- A hollow spindle in a water cannon's swivel hangs on a circlip when the pipes are empty. Its weight has to reach the lower ball bearing.
- Spindle: 90.01 diameter.
- Bearing 61818: inner ring from 90 to 97, outer ring from 97.2 outward. The outer ring stands still.
- Circlip: 3 thick, 102 outside, in a groove whose near edge lies 2.0 from the bearing's face.
- Worm wheel: presses on the circlip's far side when the spindle hangs; its face lies 5.1 from the bearing's.
- Wanted: about 0.1 of end play once everything is fitted, whatever the tolerances add up to.
- Load: about 400 N along the axis; the parts turn slowly, through 80 degrees at most.
- Grease, possibly some water.
- Two swivels per robot, 120 pieces a year.

If the circlip lay straight on the bearing, its 102 would rub on the outer ring, which starts at 97.2 and doesn't turn with it. A ring between the two solves that, provided it touches the inner ring alone.

The bore is 90.3, which slips over the spindle but lets the ring sit 0.145 off centre. With an outside of 97, the edge of the inner ring, the outer ring would start only 0.1 beyond it, so the two could overlap by 0.045 and rub. The outside is therefore 96, which leaves 0.45 even off centre. The face is 834 mm², and 400 N press on it with 0.5 MPa. Strength decides nothing here.

The thickness does matter, since it sets the end play: 5.1 less the circlip's 3 and 0.1 of play makes 2.0. I use 2 mm stainless 304 sheet, laser-cut, and the fitter picks a ring that leaves 0.1. The 2 mm ring alone would give him no choice, though: rings from one sheet are all nearly alike, while the bearing's inner ring alone may be 0.2 narrow. So the ring is also cut from 1.5 mm sheet, and etched stainless shims of 0.1, 0.2 and 0.3 with the same outline are laid by. Together they give 1.5 to 2.6 in steps of 0.1. The shims go against the bearing, as a thin one beside the circlip could slip into its groove. Picking from cut sheet is cheaper than turning each ring to a measured size.

A burr would tilt the ring and take up the play, so the rings are tumbled after cutting. Then they are passivated, because water may get past a seal.

The model, in build123d:

```python
"""Thrust ring. Leads the dry monitor's weight from the spindle's circlip into the inner ring of the lower 61818; picked to leave 0.1 of end play"""

from build123d import *

LIGHT_SHEET = 2


def outline(points, bevel=False, rounds=()):
    """A polygon; a third number rounds (or bevels) that corner. The corners in rounds are rounded in either case."""
    if sum(a[0] * b[1] - a[1] * b[0] for a, b in zip(points, [*points[1:], points[0]])) < 0:
        points = points[::-1]
    with BuildSketch() as sketch:
        Polygon(*[p[:2] for p in points], align=None)
        for x, y, size in (p for p in points if len(p) == 3):
            corner = sketch.vertices().sort_by_distance((x, y, 0))[0]
            (chamfer if bevel else fillet)(corner, size)
        for x, y, radius in rounds:
            fillet(sketch.vertices().sort_by_distance((x, y, 0))[0], radius)
    return sketch.sketch


def turn(profile, on=Plane.XZ, rounds=()):
    """Revolves (diameter, height, chamfer) corners about the plane's upright axis."""
    corners, arcs = [[(p[0] / 2, *p[1:]) for p in points] for points in (profile, rounds)]
    revolve(on * outline(corners, bevel=True, rounds=arcs), Axis(on.origin, on.y_dir))


def ring(outer, inner, start, end, edge=0):
    broken = (edge,) if edge else ()
    inside = broken if inner else ()
    turn([(inner, start, *inside), (outer, start, *broken), (outer, end, *broken), (inner, end, *inside)])


with BuildPart() as spacer:
    ring(96, 90.3, 0, LIGHT_SHEET)  # clear of the bearing's outer ring even off centre; also cut from 1.5 sheet, with shims to pick from

result = spacer.part
```
